- Datum: middle of the rear edge of a drone's tail tab, on its underside.
- The tab is 2 mm laminate, 32 mm wide, with M3 holes 4.5 mm ahead of the edge and 5.5 mm to each side.
- The part holds a 2.4 GHz dipole level and square across the craft, below the tab and with its axis at least 4 mm behind the edge.
- Dipole: 70 mm long and 3.5 g, with a sleeve 5 mm in diameter and 40 mm long at its middle. A thin coaxial lead leaves the middle of the sleeve, facing forward, and comes from a hole in the tab 15 mm ahead of the edge.
- Rotor vibration, outdoor use, and the odd knock. The antenna must be replaceable.
- One per craft, 100 a year.

At 100 a year a small PETG print is the plain answer, and plastic doesn't screen the antenna.

A 3 mm base, 19 x 14 mm, takes the two M3 screws. Behind it runs a cradle 32 mm long, 7.4 mm wide and 6 mm high, with a half-round groove for the 5 mm sleeve. This puts the dipole's axis 5 mm behind the tab's edge and 6 mm below it.

Two cable ties hold the antenna, so freeing it costs two cuts. They need a way round the cradle. It therefore starts 1.3 mm behind the tab and runs 6.5 mm past the base on each side, where the ties sit. A 3 mm notch in the front lip lets the lead out without a pinch.

The face that meets the tab is flat and lies on the printer's bed. The groove then opens upward and nothing needs support.

The model, in FreeCAD:

```python
"""Antenna holder."""

import FreeCAD as App
import Part
from FreeCAD import Vector

M3_HOLE = 3.2
SIDES = (-1, 1)
HOLDER_SCREW = (5.5, 136.5)
HOLDER_T = 3
DIPOLE_Y = 146
DIPOLE_D = 5
CRADLE = (32, 7.4, 6)


def two(*points):
    """Each point on both sides of the centre line."""
    return [(s * x, y) for x, y in points for s in SIDES]


def make_antenna_holder():
    """Lies on the face that meets the tail tab; the dipole's axis is y = 0."""
    length, width, height = CRADLE
    screws = two((HOLDER_SCREW[0], HOLDER_SCREW[1] - DIPOLE_Y))

    plate = Part.makeBox(19, 14, HOLDER_T, Vector(-19 / 2, -14, 0))
    corners = [e for e in plate.Edges if abs(e.CenterOfMass.z - HOLDER_T / 2) < 1e-6]
    plate = plate.makeFillet(3, corners)
    holes = [
        Part.makeCylinder((M3_HOLE + 0.1) / 2, HOLDER_T + 2, Vector(x, y, -1))
        for x, y in screws
    ]
    plate = plate.cut(holes)

    cradle = Part.makeBox(length, width, height, Vector(-length / 2, -width / 2, 0))
    holder = plate.fuse(cradle).removeSplitter()

    dipole = Part.makeCylinder(
        DIPOLE_D / 2, 2 * length, Vector(-length, 0, height), Vector(1, 0, 0)
    )
    lead = Part.makeBox(3, width, 3, Vector(-3 / 2, -width, height - 3 / 2))  # way for the lead
    return holder.cut(dipole).cut(lead).removeSplitter()


result = make_antenna_holder()
Part.show(result)
```
